- Grips a cutting torch, lets it be raised by a knob and leans it up to 45° either way.
- Datum: the torch's upright axis and the level of the bevel axis, which points backward.
- Torch: 31.75 mm in diameter. A rack 9.5 mm wide runs up its back, out to 21.2 mm from the axis.
- Lift pinion: crosswise, 26.5 mm behind the torch's axis and 15 mm up. Teeth 14.6 mm across, journal 6 mm, M16 × 1 bush seated 21 mm to the left.
- The slide behind has a fork with a 30 mm U-shaped seat, open to the right, from 53 to 73 mm behind the datum. A clamping plate 10 mm wide stands upright across its mouth at 63 mm, its face 13 mm from the bevel axis.
- The plate must also stop the lean at 45°, and the angle must be readable.
- About 3 N m round the bevel axis.
- Radiant heat and slag.
- 4,000 a year.

Sleeve, pinion housing and pivot point in three directions, which suits a casting. At 4,000 a year a gravity die with three slides pays, and A356 machines cleanly.

The sleeve is 43 mm in diameter and 51 mm tall, bored to 31.85 mm. A 5 mm slit in front, closed by an M5 screw through two lugs, clamps the torch. A keyway 9.7 mm wide passes the rack and keeps the torch from turning.

Behind, a neck 19 mm thick leads to the spigot, milled to 29.94 mm for the fork. The neck is cored; 3 N m twists it with only about 2 MPa. The clamping plate lies in a 10.3 mm groove round the spigot. The groove's floor is round where the plate presses and turns into flats at 45° to each side, so the plate itself ends the lean.

A dial 40 mm across, in front of the fork, has cast notches every 15°. Alone they show no angle, as they turn with the torch and need a fixed mark beside them. The fork has none yet, so the angle can't be read. The slide's designer is therefore asked, before the parts are made, for an upright line, cast 1 mm wide and 0.5 mm deep into the fork's front face, straight above the bevel axis and from 21 to 27 mm up. It starts 1 mm clear of the dial's rim, and the middle notch stands under it when the torch is upright.

CAD program (build123d, mm):

```python
"""Torch holder. The origin is on the torch's axis at the middle of the sleeve, 15 above the bevel axis; y points backward."""

import math
from collections import namedtuple
from functools import cache
from build123d import *

X, Y, Z = Vector(1, 0, 0), Vector(0, 1, 0), Vector(0, 0, 1)
UP = (Align.CENTER, Align.CENTER, Align.MIN)
SIDES = (-1, 1)
COARSE = {2.5: 0.45, 3: 0.5, 4: 0.7, 5: 0.8, 6: 1, 8: 1.25, 10: 1.5}
Drilled = namedtuple("Drilled", "at way d depth size length pitch sink")  # size and length: of the thread or reamed part
Turned = namedtuple("Turned", "outside bore grooves", defaults=((), ()))  # outlines as (r, z); grooves as (d, from, to)


def plain(at, way, d, depth, sink=0):
    return Drilled(Vector(at), Vector(way).normalized(), d, depth, 0, 0, 0, sink)


def reamed(at, way, d, length, tight=0):
    return Drilled(Vector(at), way, round(d - 0.2, 1), length, d - tight, length, 0, d + 0.6)


def tapped(at, way, d, length, pitch=None):
    pitch = pitch or COARSE[d]
    return Drilled(Vector(at), way, round(d - pitch, 2), length + 2 * pitch, d, length, pitch, 0)


def lean(height, angle=1):
    return height * math.tan(math.radians(angle))


PINION_TEETH, PINION_SHIFT = 12, 0.3
PINION_REACH = PINION_TEETH / 2 + PINION_SHIFT  # axis to the rack's pitch line
PINION_FACE = (-34, -16)  # from the seat of its bush
BAR_W = 15.875
BAR_PINION = BAR_W / 2 - 1 + PINION_REACH  # the slide's own pinion stands so far in front of the middle of the bar that carries the slide, which is TORCH_OUT behind the torch's axis
BARREL_R = 11
TORCH_OUT = 86
BEVEL = 45
SPIGOT_D = 30
SPIGOT_GROOVE = 26
FORK_FRONT = -33
PLATE_Y = -23
PLATE_W = 10
GROOVE_W = PLATE_W + 0.3
SPIGOT_PLAY = 0.06
HOLDER_D, HOLDER_H, HOLDER_RISE, HOLDER_SLIT = 43, 51, 15, 5
LUG_Y, LUG_Z, LUG_X = -27, -1, 14
LIFT_SEAT = -21
LIFT_END = 20
DIAL_Y, DIAL_R, DIAL_T = TORCH_OUT + FORK_FRONT - 0.2, 20, 3
SPIGOT_END = TORCH_OUT - BAR_PINION - 1
TORCH_D = 31.75
TORCH_PLAY = 0.1
RACK_W = 9.525
RACK_H = 5.5
RACK_CHANNEL = 4.763
RACK_FOOT = math.sqrt(TORCH_D**2 - RACK_CHANNEL**2) / 2
LIFT_Y = RACK_FOOT + RACK_H - 1 + PINION_REACH
KEYWAY = (RACK_W + 0.2, 21.5)


def pinion_bore(at, way):
    """Thread for the bush, and the journal's hole beyond the pinion's room."""
    return [tapped(at, way, 16, 10.5, 1), reamed(Vector(at) + way * PINION_ROOM[1], way, 6, 4.5)._replace(depth=5.1, sink=0)]


PINION_ROOM = (15, 0.2 - PINION_FACE[0])
LIFT_BORE = pinion_bore((LIFT_SEAT, LIFT_Y, 0), X)
TORCH_HOLDER_HOLES = [plain((-LUG_X, LUG_Y, LUG_Z), X, 5.5, 13), tapped((LUG_X, LUG_Y, LUG_Z), -X, 5, 13.5)]


def on(at, way, x=None):
    """The place at a point, with z along way."""
    return Location(Plane(Vector(at), x_dir=x, z_dir=way))


def half_section(shape):
    """The sketch that is revolved about z for a turned piece."""
    hollow = list(shape.bore) or [(0, shape.outside[0][1]), (0, shape.outside[-1][1])]
    with BuildSketch(Plane.XZ) as half:
        Polygon(*shape.outside, *hollow[::-1], align=None)
        for d, z0, z1 in shape.grooves:
            with Locations((d / 2, z0)):
                Rectangle(50, z1 - z0, align=Align.MIN, mode=Mode.SUBTRACT)
    return half.sketch


def outline(plane, *points):
    with BuildSketch(plane) as face:
        turn = sum(a[0] * b[1] - a[1] * b[0] for a, b in zip(points, points[1:] + points[:1]))
        Polygon(*(points if turn > 0 else points[::-1]), align=None)
    return face.sketch


def oblong(plane, u0, u1, v0, v1, r=0):
    with BuildSketch(plane) as face:
        with Locations(((u0 + u1) / 2, (v0 + v1) / 2)):
            Rectangle(abs(u1 - u0), abs(v1 - v0))
        if r:
            fillet(face.vertices(), r)
    return face.sketch


def across_y(y):
    """The plane with x and z as its axes, facing the front."""
    return Plane.XZ.offset(-y)


def peg(at, way, d, length, draft=0, mode=Mode.ADD):
    """Adds or cuts a round that starts at a point and narrows by its draft."""
    with Locations(on(at, way)):
        if draft:
            Cone(d / 2, d / 2 - lean(length, draft), length, align=UP, mode=mode)
        else:
            Cylinder(d / 2, length, align=UP, mode=mode)


def drill(holes):
    """Cuts drilled, reamed and tapped holes, each with the drill's point."""
    tools = []
    for h in holes:
        r, top = h.d / 2, (h.size or h.d) / 2
        mouth = [(h.sink / 2, 0), (top, h.sink / 2 - top)] if h.sink else [(top, 0)]
        wider = [(top, h.length), (r, h.length)][: 1 + (h.length < h.depth)] if h.size else []
        side = outline(Plane.XZ, (0, -0.5), (mouth[0][0], -0.5), *mouth, *wider, (r, h.depth), (0, h.depth + lean(r, 31)))
        tools.append(Solid.revolve(side.face(), 360, Axis.Z).moved(on(h.at, h.way)))
    if tools:
        add(tools, mode=Mode.SUBTRACT)


def turned(shape, holes=()):
    with BuildPart() as piece:
        revolve(half_section(shape))
        drill(holes)
    return piece.part


def cut_pinion_room(holes):
    peg(holes[0].at, holes[0].way, *PINION_ROOM, mode=Mode.SUBTRACT)
    drill(holes)


def pinion_core(seats, depth=PINION_ROOM[1] - 0.6):
    with BuildPart(mode=Mode.PRIVATE) as pin:
        peg(seats[0].at, seats[0].way, PINION_ROOM[0] - 0.6, depth, 1.5)
    return pin.part


@cache
def torch_holder_casting():
    top, dial = HOLDER_H / 2, DIAL_Y - DIAL_T
    with BuildPart() as holder:
        Cylinder(HOLDER_D / 2, HOLDER_H)
        extrude(outline(Plane.XY, (9.2, 15), (9.2, 24.8), (0, 25.3), (-9.2, 24.8), (-9.2, 15)), top, both=True)  # spine over the rack
        with BuildSketch(Plane.YZ):
            SlotCenterPoint((LUG_Y + 5, LUG_Z), (LUG_Y, LUG_Z), 16.5)
        extrude(amount=LUG_X, both=True, taper=2)
        peg((0, LIFT_Y, 0), -X, 2 * BARREL_R + 1, -LIFT_SEAT, 1.5)
        peg((0, LIFT_Y, 0), X, 2 * BARREL_R + 1, LIFT_END + 2, 1.5)
        with Locations(on((0, 0, -HOLDER_RISE), Y, Z)):  # neck, dial and spigot
            add(turned(Turned([(9.5, 15), (9.5, 39), (14, dial - 1.5), (DIAL_R, dial - 1), (DIAL_R, dial), (DIAL_R - 0.1, DIAL_Y), (SPIGOT_D / 2 + 0.8, DIAL_Y), (SPIGOT_D / 2 + 0.4, SPIGOT_END)])))
        with BuildSketch(across_y(DIAL_Y)):  # ticks every 15 degrees
            with Locations((0, -HOLDER_RISE)):
                with PolarLocations(DIAL_R + 0.2, 7, 90 - BEVEL, 2 * BEVEL, endpoint=True):
                    RegularPolygon(0.9, 3, rotation=180)
        extrude(amount=DIAL_T - 0.5, mode=Mode.SUBTRACT)
        for s in SIDES:
            peg((0, 0, s * top), -s * Z, TORCH_D - 0.5, top, 1, Mode.SUBTRACT)
        with Locations(on((0, 0, -HOLDER_RISE), Y, Z)):
            add(turned(Turned([(3.8, 26), (4.3, 40), (8.5, dial), (9.2, SPIGOT_END)])), mode=Mode.SUBTRACT)
        for h in TORCH_HOLDER_HOLES:
            peg(h.at, h.way, h.d - 0.3, LUG_X - 1, 1.5, Mode.SUBTRACT)
        add(pinion_core(LIFT_BORE), mode=Mode.SUBTRACT)
    return holder.part


groove = TORCH_OUT + PLATE_Y
with BuildPart() as holder:
    add(torch_holder_casting())
    Cylinder((TORCH_D + TORCH_PLAY) / 2, 2 * HOLDER_H, mode=Mode.SUBTRACT)
    extrude(oblong(Plane.XY, -KEYWAY[0] / 2, KEYWAY[0] / 2, 0, KEYWAY[1]), HOLDER_H, both=True, mode=Mode.SUBTRACT)
    extrude(oblong(Plane.XY, -HOLDER_SLIT / 2, HOLDER_SLIT / 2, -40, 0), HOLDER_H, both=True, mode=Mode.SUBTRACT)
    with BuildSketch(across_y(SPIGOT_END)):
        with Locations((0, -HOLDER_RISE)):
            Circle(DIAL_R - 2)
            Circle((SPIGOT_D - SPIGOT_PLAY) / 2, mode=Mode.SUBTRACT)
    extrude(amount=SPIGOT_END - DIAL_Y, mode=Mode.SUBTRACT)
    with BuildSketch(across_y(groove)):  # the fixing plate lies in this groove, whose flats end the bevel
        with Locations((0, -HOLDER_RISE)):
            Circle(DIAL_R - 2)
        with BuildLine():
            floor = CenterArc((0, -HOLDER_RISE), SPIGOT_GROOVE / 2, -BEVEL, 2 * BEVEL)
            Polyline(floor @ 1, floor @ 1 + (floor % 1) * 45, floor @ 0 - (floor % 0) * 45, floor @ 0)
        make_face(mode=Mode.SUBTRACT)
    extrude(amount=GROOVE_W / 2, both=True, mode=Mode.SUBTRACT)
    cut_pinion_room(LIFT_BORE)
    drill(TORCH_HOLDER_HOLES)

result = holder.part
```
